- Job: floor of a quadcopter's body. It lies on four 7 mm thick arm roots and carries the electronics.
- Datum: centre of the controllers, X to the nose, Y to the left, mm.
- Arm screws, M3 from below, need a thread here: (19.6, ±28.3) and (−19.3, ±25.6).
- Brace screws, the same: (0, ±29.4), with an 8.5 mm wide strip under the plate.
- Standoffs of 6 mm on top, M3 through from below: (34.4, ±30.8), (−34.4, ±26.0), (−99.5, ±17).
- Controllers: M3 on a 30.5 mm square, its screws threaded here, or M2 on a 20 mm square.
- Video transmitter: both squares again, clearance holes, centred on X −68.5.
- Load: each arm brings 35 N up and 6.0 N·m to its root, in bursts.
- Wires are tied down along the tail.
- 1,000 a year, used outdoors.

Ten screws need a thread under or close beside the controllers, where a loose nut is hard to hold, and 2 mm of laminate is too thin to tap. I bore 4.5 mm holes for knurled press nuts, with a 0.3 mm lead-in on top. The flanges then sit on the upper face, and the screws pull them down onto the plate.

The plate is phenolic laminate, drilled and routed in one set-up. The edge follows the holes: 5.3 mm radius ears round the six outer nuts, 5 mm round the middle standoffs, and dips between them to save weight. The tail is 34 mm wide and swells only round the transmitter's outer holes and the rear standoffs. Five 8 × 11.5 mm windows lighten it and take cable ties. Four L-shaped windows open the middle, and four spare M3 holes lie round it.

The weak point is the material. I estimate that phenolic reaches its lasting strength here at 22 to 31 N a motor, below the 35 N asked. This deck is for fit checks. Flight needs carbon sheet cut to the same outline.

CAD program (CadQuery, mm):

```python
"""Rear deck. Lies on the arms and carries the press nuts, the stack and the rear standoffs."""

import math
import cadquery as cq

PLATE_T = 2
M3_CLEAR, M2_CLEAR = 3.2, 2.2
STACK, SMALL_STACK = 30.5, 20  # flight controller and video transmitter squares, M3 and M2
SPARE_HOLES = 18.4  # four M3 holes this far from the stack's middle; the side ones lie over the arms
NUT_LEAD_IN = 0.3
EAR = "ear"
SIDE_TURN, SIDE_SHIFT = 4, 2
ROOT_POST = (34.5, 28.5)
ROOT_NUT = (19.5, 27)
STEM_IN = 29.5
REAR_POST = (-99.5, 17)
DECK_HALF = 17
POST_EAR_R, NUT_EAR_R, END_EAR_R = 5, 5.3, 4.5
DECK_WINDOW, DECK_WINDOW_R, DECK_WINDOW_PITCH, DECK_WINDOWS = (8, 11.5), 2, 12.7, 5
REAR_WINDOWS_X = -57
REAR_BAY_X = -68.5
BAY_EAR_R, BAY_EAR_SPREAD, BAY_EAR_BLEND = 4, 6, 5
DECK_THROAT, DECK_HIP, DECK_TAIL, DECK_TAIL_CUT = (22.5, 0, 8), (-41, DECK_HALF, 6), (-91, DECK_HALF, 4), (-89.5, 9.5, 11)
DECK_DIPS = [(26.5, 31.5, 4), (9, 26.5, 5), (-9, 25.5, 5), (-27, 28.5, 4)]  # between the ears, from front to rear
STAR = [(2.3, 2.3, 1.3), (10.8, 2.3, 1.3), (10.8, 5, 1.3), (5, 5, 4.4), (5, 10.8, 1.3), (2.3, 10.8, 1.3)]
NUT_HOLE = 4.5  # the knurl bites into the deck
SIDE = cq.Location((SIDE_SHIFT, 0, 0), (0, 0, 1), SIDE_TURN)


def on_body(along, out):
    """A place on the left side, in the plates' coordinates."""
    return (SIDE * cq.Location((along, out, 0))).toTuple()[0][:2]


def fore_and_aft(along, out):
    return [on_body(along, out), on_body(-along, out)]


def both_sides(places):
    return [(x, side * y) for x, y in places for side in (1, -1)]


def square(x, pitch):
    return both_sides([(x + pitch / 2, pitch / 2), (x - pitch / 2, pitch / 2)])


FRONT_ROOT_POST, REAR_ROOT_POST = fore_and_aft(*ROOT_POST)
FRONT_ROOT_NUT, REAR_ROOT_NUT = fore_and_aft(*ROOT_NUT)
STEM_NUT = on_body(0, STEM_IN)
MIDDLE_POSTS = both_sides([FRONT_ROOT_POST, REAR_ROOT_POST])
REAR_POSTS = both_sides([REAR_POST])
ROOT_NUTS, STEM_NUTS, STACK_NUTS = both_sides([FRONT_ROOT_NUT, REAR_ROOT_NUT]), both_sides([STEM_NUT]), square(0, STACK)


def outline(nodes):
    """A closed wire round nodes that run anticlockwise: corners (x, y, radius) and round ears (x, y, radius, EAR) about their centres."""
    runs = []
    for a, b in zip(nodes, nodes[1:] + nodes[:1]):
        ear_a, ear_b = (node[2] if EAR in node else 0 for node in (a, b))
        dx, dy = b[0] - a[0], b[1] - a[1]
        heading = math.atan2(dy, dx) + math.asin((ear_a - ear_b) / math.hypot(dx, dy))
        way = cq.Vector(math.cos(heading), math.sin(heading))
        outward = cq.Vector(way.y, -way.x)
        runs.append([cq.Vector(a[0], a[1]) + outward * ear_a, cq.Vector(b[0], b[1]) + outward * ear_b, way])
    for node, before, after in zip(nodes, runs[-1:] + runs, runs):
        if EAR not in node:
            setback = node[2] * math.tan(before[2].getAngle(after[2]) / 2)
            before[1] -= before[2] * setback
            after[0] += after[2] * setback
    wire = cq.Workplane("XY").moveTo(runs[0][0].x, runs[0][0].y)
    for (start, end, way), after in zip(runs, runs[1:] + runs[:1]):
        assert (end - start).dot(way) > 0, f"radii too large near {start}"
        wire = wire.lineTo(end.x, end.y).tangentArcPoint((after[0].x, after[0].y), relative=False)
    return wire.close()


def symmetric(half):
    """The nodes of the +Y half, from nose to tail, followed by their mirror image."""
    return half + [(x, -y, *rest) for x, y, *rest in reversed(half) if y]


def bay_ear(x):
    """The swelling of a deck's edge round a transmitter hole."""
    return [(x + BAY_EAR_SPREAD, DECK_HALF, BAY_EAR_BLEND), (x, STACK / 2, BAY_EAR_R, EAR), (x - BAY_EAR_SPREAD, DECK_HALF, BAY_EAR_BLEND)]


def deck_windows(x):
    return (
        cq.Workplane("XY")
        .center(x, 0)
        .rarray(DECK_WINDOW_PITCH, 1, DECK_WINDOWS, 1)
        .rect(*DECK_WINDOW)
        .extrude(PLATE_T)
        .edges("|Z")
        .fillet(DECK_WINDOW_R)
    )


ears = [(*FRONT_ROOT_POST, POST_EAR_R, EAR), *((*nut, NUT_EAR_R, EAR) for nut in (FRONT_ROOT_NUT, STEM_NUT, REAR_ROOT_NUT))]
middle = [DECK_THROAT, *(node for pair in zip(ears, DECK_DIPS) for node in pair), (*REAR_ROOT_POST, POST_EAR_R, EAR), DECK_HIP]
tail = [*bay_ear(REAR_BAY_X + STACK / 2), *bay_ear(REAR_BAY_X - STACK / 2)[:2], DECK_TAIL, (*REAR_POST, END_EAR_R, EAR), DECK_TAIL_CUT]

deck = outline(symmetric(middle + tail)).extrude(PLATE_T).cut(deck_windows(REAR_WINDOWS_X))
star = outline(STAR).extrude(PLATE_T)
for turn in (0, 90, 180, 270):
    deck = deck.cut(star.rotate((0, 0, 0), (0, 0, 1), turn))

deck = (
    deck.faces(">Z")
    .workplane(origin=(0, 0, 0))
    .pushPoints(ROOT_NUTS + STEM_NUTS + STACK_NUTS)
    .cskHole(NUT_HOLE, NUT_HOLE + 2 * NUT_LEAD_IN, 90)
    .pushPoints(MIDDLE_POSTS + REAR_POSTS + square(REAR_BAY_X, STACK))
    .hole(M3_CLEAR)
    .polarArray(SPARE_HOLES, 0, 360, 4)
    .hole(M3_CLEAR)
    .pushPoints(square(0, SMALL_STACK) + square(REAR_BAY_X, SMALL_STACK))
    .hole(M2_CLEAR)
)

result = deck
```
